Front shell of a toy robot's head, 100,000 a year. It is the face the buyer sees first, and children twist the head by it. Datum: the head's centre, on the seam with the back shell; z up, depth forward.

- **Back shell:** seam outline 58 wide, 42.6 high. Four 2.3 × 10 screws come from behind at x = ±11, z = ±14.8, with tips at depth 16.5.
- **Visor:** a tinted oval, about 49 × 23, entering from behind. Its flange's front is at depth 11.2.
- **Reflector:** two six-sided pegs, 3.19 over corners, through that flange at x = 0, z = ±14.6, ending at depth 14.5.
- **Neck:** a 9 mm vertical spigot on the seam, between a plate at z = −21.4 and a flange at −17.6. A 9 × 1.5 O-ring on it must brake the head.
- **Trim:** the same pegs: two ears at depth 4, z = −4, 3.1 deep in the shell; one crest on top at depth 9, 2.8 deep.

It must survive table-height drops.

Everything inside the face is clamped towards this shell, so it has to open fully at the back. I mould it in ABS for drops and gloss, 21.4 deep at the visor's opening, with a wall that follows the rounded outside: 1.3 mm at the seam, up to about 1.7 where it curves in.

The visor's opening narrows towards the front, so the visor drops in from behind. Its flange stops on the bosses, so it cannot be pushed out; the taper alone would let it slide 0.1 / tan 1° = 5.7 mm. A sunk rim 0.9 wide and 0.35 deep frames it.

Four 4.4 bosses and two peg bosses all end at depth 11.2, the front of the visor's flange. The screws therefore clamp the flange directly and reach 16.5 − 11.2 = 5.3 mm into the bosses; the point takes 1.8 of that, which leaves 3.5 mm of full thread. Ribs tie the bosses to the wall. They are 0.8 thick at their tips, a little over half the wall; at 2.4 and 3.6, more than the wall itself, they would show as sink marks in the gloss. The two peg bosses would show too if their holes stopped at depth 15.1, just past the pegs: from there to the face they would be solid, over 5 thick. So those holes run on, with ends sloped like the face, until about 1.5 of wall is left. The bosses' own walls, 1.1 to 1.4 thick, may still leave faint rings; the screws and pegs need them.

Since the seam runs through the neck's axis, this shell carries half of its bearing: a pad with a 9.2 bore. On top of it a groove of 11.5 mm leaves 1.25 for the 1.5 cord, a squeeze of 17%, which gives the braking. Small pads behind the ear and crest holes give the pegs their full depth, which the wall alone could not.

The model, in CadQuery:

```python
"""Head front."""

import math
import cadquery as cq

WALL = 1.3
RIB = 0.8  # at its tip; thin, against sink marks in the gloss
DRAFT = math.tan(math.radians(1))
RIB_DRAFT = math.tan(math.radians(0.7))
FIT_DRAFT = math.tan(math.radians(0.6))  # of holes, and of what fits them
PLAY = 0.2
PILOT = 1.85
BOSS = 4.4
PEG = 3.0
HEAD_X = 29
HEAD_Z = 21.3
FACE_DEPTH = 22.8  # of the rounded form, before the visor's opening is cut
HEAD_FULLNESS = 3
HEAD_CROWN = 3.3
VISOR_X, VISOR_Z, VISOR_FULLNESS, VISOR_RIM = 24.7, 11.6, 2.9, (0.9, 0.35)  # the sunk rim's width and depth
HEAD_SCREWS = [(x, z) for x in (-11, 11) for z in (-14.8, 14.8)]
FACE_PEGS = [(0, z) for z in (-14.6, 14.6)]  # of the reflector
VISOR_FLANGE, PLATE = 10, 1.2  # depth ahead of the seam
SPIGOT = 9
NECK_EYE_TOP = -17.7
NECK_CORD = 1.5
NECK_SQUEEZE = 0.25
NECK_GLAND = 1.8
PEG_DEPTH = 3.3  # of ears and crest, from the head's full width and height
EAR_Z = -4
EAR_PEG_Y = 4
CREST_PEG_Y = 9

# Levels are depths ahead of the seam, along -y.


def oval(level, half_u, half_v, fullness):
    """A closed curve between an ellipse (fullness 2) and a rectangle."""
    points = []
    for k in range(32):
        c, s = math.cos(k * math.pi / 16), math.sin(k * math.pi / 16)
        r = (abs(c) ** fullness + abs(s) ** fullness) ** (-1 / fullness)
        points.append((half_u * r * c, half_v * r * s))
    work = cq.Workplane("XZ").workplane(offset=level)
    return work.spline(points, periodic=True, parameters=list(range(33)), makeWire=True).val()


def block(u0, u1, v0, v1, *levels):
    """A ruled loft of one rectangle through (level, inset) pairs."""
    wires = [
        cq.Workplane("XZ")
        .workplane(offset=w)
        .center((u0 + u1) / 2, (v0 + v1) / 2)
        .rect(u1 - u0 - 2 * inset, v1 - v0 - 2 * inset)
        .val()
        for w, inset in levels
    ]
    return cq.Workplane(obj=cq.Solid.makeLoft(wires, True))


def turned(at, *levels):
    """A round solid through (level, diameter) pairs."""
    points = [(0, -levels[0][0]), *((d / 2, -w) for w, d in levels), (0, -levels[-1][0])]
    return cq.Workplane("XY", origin=(at[0], 0, at[1])).polyline(points).close().revolve(360, (0, 0), (0, 1))


def post(at, root, tip, d):
    """A boss, d across at its tip, with draft."""
    return turned(at, (root, d + 2 * RIB_DRAFT * abs(tip - root)), (tip, d))


def rib(at, root, tip):
    """An upright rib from a boss out to the wall."""
    v0, v1 = sorted((at[1], at[1] * 1.5))
    return block(at[0] - RIB / 2, at[0] + RIB / 2, v0, v1, (root, -RIB_DRAFT * abs(tip - root)), (tip, 0))


def bore(at, mouth, floor, d):
    """A hole for a pin or peg, d across behind its lead-in."""
    lead = 0.3
    return turned(at, (mouth - lead / 30, d + 0.6), (mouth + lead, d), (floor, d - 2 * FIT_DRAFT * (floor - mouth - lead)))


def face_body(grow=0.0, past=0.0, top=0.25):
    """A rounded half shell's body, lofted through ovals, that closes over its depth, with draft,
    to a flat of top x its size. past: how far it runs on behind its plane."""
    wires, last = [], math.atan2((1 - top**HEAD_CROWN) ** (1 / HEAD_CROWN), top)
    for k in range(11):
        c, s = math.cos(last * k / 10), math.sin(last * k / 10)
        r = (c**HEAD_CROWN + s**HEAD_CROWN) ** (-1 / HEAD_CROWN)
        w = (FACE_DEPTH + grow + past) * r * s - past
        half_u, half_v = ((half + grow - DRAFT * w) * r * c for half in (HEAD_X, HEAD_Z))
        wires.append(oval(w, half_u, half_v, HEAD_FULLNESS))
    return cq.Workplane(obj=cq.Solid.makeLoft(wires))


def visor_prism(grow, back):
    wires = []
    for w in (back, FACE_DEPTH + 2):
        spread = grow + DRAFT * (20 - w)
        wires.append(oval(w, VISOR_X + spread, VISOR_Z + spread, VISOR_FULLNESS))
    return cq.Workplane(obj=cq.Solid.makeLoft(wires, True))


def neck_eye():
    """Half of the pad that turns on the neck's spigot."""
    return block(-7.4, 7.4, -HEAD_Z - 1, NECK_EYE_TOP + 0.15, (15, 0), (0, FIT_DRAFT * 15))


def peg_pads():
    """They give the holes for ears and crest their depth."""
    levels = (16, 0), (0.3, FIT_DRAFT * (16 - 0.3))
    return [
        block(HEAD_X - PEG_DEPTH, HEAD_X + 1, EAR_Z - 2.8, EAR_Z + 2.8, *levels),
        block(-HEAD_X - 1, -HEAD_X + PEG_DEPTH, EAR_Z - 2.8, EAR_Z + 2.8, *levels),
        block(-2.8, 2.8, HEAD_Z - PEG_DEPTH, HEAD_Z + 1, *levels),
    ]


def neck_hole():
    floor, gland = NECK_EYE_TOP - NECK_GLAND, SPIGOT + 2 * (NECK_CORD - NECK_SQUEEZE)
    points = [
        (0, -HEAD_Z - 1),
        ((SPIGOT + PLAY) / 2, -HEAD_Z - 1),
        ((SPIGOT + PLAY) / 2, floor - 0.1),
        (gland / 2, floor),
        (gland / 2, NECK_EYE_TOP + 1),
        (0, NECK_EYE_TOP + 1),
    ]
    return cq.Workplane("XZ").polyline(points).close().revolve(360, (0, 0), (0, 1))


def peg_holes():
    """For the ears and the crest."""
    length = PEG_DEPTH + 1.6
    ears = [
        cq.Workplane("YZ", origin=(side * (HEAD_X + 1 - length), -EAR_PEG_Y, EAR_Z)).circle(PEG / 2).extrude(side * length)
        for side in (1, -1)
    ]
    crest = cq.Workplane("XY", origin=(0, -CREST_PEG_Y, HEAD_Z + 1 - length)).circle(PEG / 2).extrude(length)
    return [*ears, crest]


seat = VISOR_FLANGE + PLATE
shell = face_body().cut(face_body(-WALL, 1))
shell = shell.cut(visor_prism(0.1 + VISOR_RIM[0], seat).cut(face_body(-VISOR_RIM[1])))

bosses = neck_eye()
for pad in peg_pads():
    bosses = bosses.union(pad)
for places, d in ((HEAD_SCREWS, BOSS), (FACE_PEGS, PEG + 2.2)):
    for at in places:
        bosses = bosses.union(post(at, FACE_DEPTH, seat, d).union(rib(at, FACE_DEPTH, seat + 0.3)))
shell = shell.union(bosses.intersect(face_body(-WALL / 2)))

shell = shell.cut(visor_prism(0.1, seat + 0.5)).cut(neck_hole())
for hole in peg_holes():
    shell = shell.cut(hole)
for at in HEAD_SCREWS:
    shell = shell.cut(bore(at, seat, seat + 7, PILOT + 0.05))
inside = face_body(-WALL)
for at in FACE_PEGS:
    shell = shell.cut(bore(at, seat, FACE_DEPTH, PEG + 0.03).intersect(inside))  # the reflector's holes run on past its pegs, to an even wall

result = shell
```
